- Two a year, one for each rear corner of a combat robot's welded tube frame.
- Stands on the bottom rear rail, whose top is 42 mm above the floor; carries the rear corner of a wooden deck whose underside is at 348 mm.
- The bottom rail is 30 mm deep and ends 360 mm from the centreline.
- Two 30 x 30 mm top rails butt against the post, one from the inside and one from the front, with their tops at 348 mm. The inner one ends 330 mm from the centreline.
- Takes 5 kN straight down when the robot lands upside down on that corner.
- The robot is close to its weight limit.

Both top rails need a flat face to butt against, so I choose square tube, 30 x 30 mm, which also sits flush on the rail below. It is sawn square at both ends to 306 mm, the height between bottom rail and deck.

With a 1.5 mm wall the section is 163 mm², and 5 kN makes 31 MPa. At this length a tube this wide yields long before it buckles, so nothing is gained by a thicker wall except mass. S355 welds readily to the rails. The bottom rail closes the foot. The top stays open, partly under the deck, and has no cap. Nothing is screwed to the post, so there are no holes.

The model, in build123d:

```python
"""Corner post. It is modelled lying along x, centred on that axis: its foot is at x = 0, its top at x = 306."""

from math import atan2, cos, degrees, radians, sin, tan
from build123d import *

X = Vector(1, 0, 0)
Z = Vector(0, 0, 1)
TUBE, TUBE_R = 30, 4
LIGHT_WALL = 1.5
WALL = 2
BASE_Z, TOP_Z, REAR_X, HALF_W = 12, 348, -315, 360
BASE_TOP = BASE_Z + TUBE
REAR_MID = REAR_X + TUBE / 2
OUTRIGGER_X, OUTRIGGER_Y = 150, 460
SIDE_SWEEP = 31.5
SIDE_LEAN = 37


def mirror_y(v):
    return Vector(v.X, -v.Y, v.Z)


def facing(origin, z, x=None):
    return Plane(origin=Vector(origin), x_dir=x, z_dir=z).location


def pair(plane, thickness=None):
    """A place on the left and its mirror image. With a thickness, the right copy is the piece turned over."""
    origin = plane.origin + plane.z_dir * (thickness or 0)
    return [plane.location, facing(mirror_y(origin), mirror_y(plane.z_dir) * (1 if thickness is None else -1), mirror_y(plane.x_dir))]


class Member:
    """A length of square tube from a toward b. shift moves it off that line (sideways, up); start and end are the planes of its saw cuts."""

    def __init__(self, a, b, up=Z, start=None, end=None, shift=(0, 0), h=TUBE, wall=WALL):
        a, b = Vector(a), Vector(b)
        way = (b - a).normalized()
        up = (up - way * up.dot(way)).normalized()
        on = a + up.cross(way) * shift[0] + up * shift[1]
        cuts = [start or Plane(origin=a, z_dir=way), end or Plane(origin=b, z_dir=way)]
        first, last = ((c.origin - on).dot(c.z_dir) / way.dot(c.z_dir) for c in cuts)
        self.plane, self.length, self.h, self.wall = Plane(origin=on + way * first, x_dir=way, z_dir=up), last - first, h, wall
        self.cuts = [tuple(degrees(atan2(-c.z_dir.dot(side) / c.z_dir.dot(way), 1)) for side in (self.plane.y_dir, up)) for c in cuts]  # mitre, bevel

    def point(self, along, side=0, up=0):
        return self.plane.from_local_coords((along, side, up))

    def face(self, side=0, up=0):
        """The plane of one of its four faces."""
        return Plane(origin=self.point(0, side * TUBE / 2, up * self.h / 2), z_dir=self.plane.y_dir * side + self.plane.z_dir * up)

    def local(self, point):
        return self.plane.to_local_coords(Vector(point))

    def places(self):
        """Left and right: a tube with mitres is turned over, one with bevels is not."""
        return pair(self.plane, 0 if max(abs(mitre) for mitre, _ in self.cuts) > 0.01 else None)


SIDE_WAY = Vector(cos(radians(SIDE_SWEEP)), -sin(radians(SIDE_SWEEP)), 0)
SIDE_IN = SIDE_WAY.cross(Z) * cos(radians(SIDE_LEAN)) - Z * sin(radians(SIDE_LEAN))
SIDE = Plane(origin=(OUTRIGGER_X + TUBE / 2, OUTRIGGER_Y, BASE_TOP), x_dir=SIDE_WAY, z_dir=SIDE_IN)  # the inside of the sloping side panel
side = lambda u, v, depth=0: SIDE.from_local_coords((u, v, depth))
CORNER_POST = Member((REAR_MID, HALF_W - TUBE / 2, BASE_TOP), (REAR_MID, HALF_W - TUBE / 2, TOP_Z), X, wall=LIGHT_WALL)
member = CORNER_POST
length = None

with BuildPart() as p:
    with BuildSketch(Plane.YZ.offset(-2 * TUBE)):
        RectangleRounded(TUBE, member.h, TUBE_R)
        RectangleRounded(TUBE - 2 * member.wall, member.h - 2 * member.wall, max(TUBE_R - member.wall, 0.1), mode=Mode.SUBTRACT)
    extrude(amount=member.length + 4 * TUBE)
    for x, (mitre, bevel), keep in ((0, member.cuts[0], Keep.TOP), (length or member.length, (0, 0) if length else member.cuts[1], Keep.BOTTOM)):
        split(bisect_by=Plane(origin=(x, 0, 0), z_dir=(1, -tan(radians(mitre)), -tan(radians(bevel)))), keep=keep)

result = p.part
```
